Between the two cheeks of a robot's shoulder, an 82 mm round opening gives access to screws and cables below, and needs a lid that comes off for service. About the opening's centre, the flat face round it is 108 mm wide in y and longer than that in x. It has a 1 mm deep recess of Ø96 for a sponge seal, 1.5 mm thick when free, and M4 threads at x = 48 and x = −60, each at y = ±40.5. The upper arm swings past 22 mm above the face under the shoulder's axis, but when it leans fully back it comes down to 9 mm above the face at x = −66. Nothing rests on the lid, but it must keep out dust and splashes and is in plain view; 500 are made a year.

A flat lid with four screws is enough, so I laser-cut it from 5052 sheet, which resists corrosion and takes paint.

It has to cover the whole 96 mm recess and bear on metal beyond it. At 100 mm wide it overlaps the recess by 2 mm on each side and stays inside the 108 mm flat. In x it runs from −66 to 54, which leaves 6 mm from each screw's centre to the end. The corners are rounded at 6 mm.

Because the recess sets the depth, the plate lies metal to metal and the sponge is squeezed from 1.5 to 1 mm, however hard the screws are pulled. So 2 mm of sheet will do: it only has to press the sponge. With low screw heads, 2.2 mm high, it stands 4.2 mm above the face, which leaves about 5 mm under the arm where that comes lowest. The four holes are 4.5 mm, plain clearance for M4.

The model, in FreeCAD:

```python
"""Saddle plate."""

import FreeCAD as App
import Part
from FreeCAD import Vector

CLEAR = {3: 3.4, 4: 4.5, 5: 5.5, 6: 6.6, 8: 9, 10: 11}
SADDLE_PLATE = [(48, -44, 6), (48, 44, 6), (-60, 44, 6), (-60, -44, 6)]
SADDLE_SCREWS = [(x, 0.92 * y) for x, y, _ in SADDLE_PLATE]
thickness = 2

# A rectangle with round corners
x0, x1 = min(x - r for x, y, r in SADDLE_PLATE), max(x + r for x, y, r in SADDLE_PLATE)
y0, y1 = min(y - r for x, y, r in SADDLE_PLATE), max(y + r for x, y, r in SADDLE_PLATE)
plate = Part.makeBox(x1 - x0, y1 - y0, thickness, Vector(x0, y0, 0))
upright = [e for e in plate.Edges if e.BoundBox.ZLength > thickness / 2]
plate = plate.makeFillet(SADDLE_PLATE[0][2], upright)

# Screw holes
holes = [Part.makeCylinder(CLEAR[4] / 2, thickness + 2, Vector(x, y, -1)) for x, y in SADDLE_SCREWS]

result = plate.cut(holes)
Part.show(result)
```
